A micro servo waves a small flag on the back of a robot, through 60 degrees, all day. This part joins the servo to the mast's foot. 50 a year.

Distances run outward from the servo's flange. Its output has 20 teeth, 4.8 mm over the tips and 4.4 at the roots; the gearbox ends at 8.2 mm and the teeth at 11.7. A printed boss gives a bearing of 8.1 mm bore from 15 to 21.2 mm, then a 13 mm recess to its end at 24 mm for a V-ring made for an 8 mm shaft. Stay within 40 mm.

The mast's foot is 6 mm thick with a rounded end of 4.9 mm radius. It pivots on an M3 cross screw between two 1 mm rubber washers, which must hold it up or folded down, half a turn apart. The servo stalls at 0.18 N m. Children pull the flag, and no push or pull may reach the servo.

It has to turn in a dry printed bore for years, so I choose acetal, which slides well without grease. It is turned from rod; the spline is then broached and the fork milled.

The shank is 8 mm. A 16 mm head stops on the boss from outside, and a clip in a 6 mm groove at 14 mm stops it from inside. Pushes and pulls along the axis end there. A side pull can tilt the shank in its short bore by more than the spline's play, so part of it may still reach the servo; that is to be tested. The toothed socket floats along the servo's teeth, with 0.7 mm free beyond their ends.

The teeth engage over 3.1 mm. At stall they see 0.18 / 0.0023 = 78 N, shared by twenty, about 8 MPa on an overlap of 0.15 mm. The groove's core sees 4 MPa in torsion.

The head is slotted 7.6 mm wide. The 6 mm foot leaves 0.8 mm for each 1 mm washer, and that squeeze gives the friction. The pivot hole is 5 mm above the slot's floor, so the rounded end turns past, and the foot's flat sides stop on the floor in both positions. Flats 11.5 mm apart seat the screw's head and nut.

The part in build123d (millimetres):

```python
"""Flag spindle."""

import math
from build123d import *

SPLINE_D, SPLINE_ROOT, SPLINE_TEETH = 4.8, 4.4, 20
SPLINE_PILOT, SPLINE_PLAY = 4.5, 0.04
SPLINE_TOP = 11.7
BOSS_TOP = 24
END_FLOAT = 0.2
SPINDLE_D = 8
SPINDLE_START = 8.6
SPINDLE_CHAMFER = 0.4
SPLINE_END, SPLINE_ROOM = SPLINE_TOP + 0.7, SPLINE_TOP + 1.1
SPINDLE_CLIP = (12.3, 6, 0.7)  # DIN 6799: outside, groove, thickness
SPINDLE_GROOVE = (14, 14.8)
FORK_D = 16
FORK_Z = (BOSS_TOP + END_FLOAT, BOSS_TOP + END_FLOAT + 12.5)
FORK_FLOOR = FORK_Z[0] + 3
FORK_GAP = 7.6
FORK_FLATS = 11.5
FOLD_Z = FORK_FLOOR + 5
FOLD_HOLE = 3.1


def slab(x, y, z, mode=Mode.ADD):
    """A block between two values on each axis."""
    with Locations((min(x), min(y), min(z))):
        Box(*(abs(b - a) for a, b in (x, y, z)), align=Align.MIN, mode=mode)


CUT = Mode.SUBTRACT
HANDS = (1, -1)


def spline_outline(play=0):
    radii = ((SPLINE_D + play) / 2, (SPLINE_ROOT + play) / 2)
    return [(radii[k % 2] * math.cos(math.pi * k / SPLINE_TEETH), radii[k % 2] * math.sin(math.pi * k / SPLINE_TEETH)) for k in range(2 * SPLINE_TEETH)]


with BuildPart() as spindle:
    with BuildSketch(Plane.XZ):
        Polygon((SPLINE_PILOT / 2, SPINDLE_START), (SPINDLE_D / 2 - SPINDLE_CHAMFER, SPINDLE_START), (SPINDLE_D / 2, SPINDLE_START + SPINDLE_CHAMFER), (SPINDLE_D / 2, FORK_Z[0]),
                (FORK_D / 2, FORK_Z[0]), (FORK_D / 2, FORK_Z[1]), (0, FORK_Z[1]), (0, SPLINE_ROOM), (SPLINE_PILOT / 2, SPLINE_ROOM), align=None)
        with Locations((SPINDLE_CLIP[1] / 2, SPINDLE_GROOVE[0])):
            Rectangle(SPINDLE_D, SPINDLE_GROOVE[1] - SPINDLE_GROOVE[0], align=Align.MIN, mode=CUT)
    revolve(axis=Axis.Z)
    with BuildSketch(Plane.XY.offset(SPINDLE_START)):  # socket for the servo's 20-tooth spline
        Polygon(*spline_outline(SPLINE_PLAY), align=None)
    extrude(amount=SPLINE_END - SPINDLE_START, mode=CUT)
    slab((-10, 10), (-FORK_GAP / 2, FORK_GAP / 2), (FORK_FLOOR, FORK_Z[1]), CUT)
    for hand in HANDS:
        slab((-10, 10), (hand * FORK_FLATS / 2, hand * 10), (FORK_FLOOR, FORK_Z[1]), CUT)
    with Locations((0, 0, FOLD_Z)):
        Cylinder(FOLD_HOLE / 2, FORK_D, rotation=(90, 0, 0), mode=CUT)

result = spindle.part
```
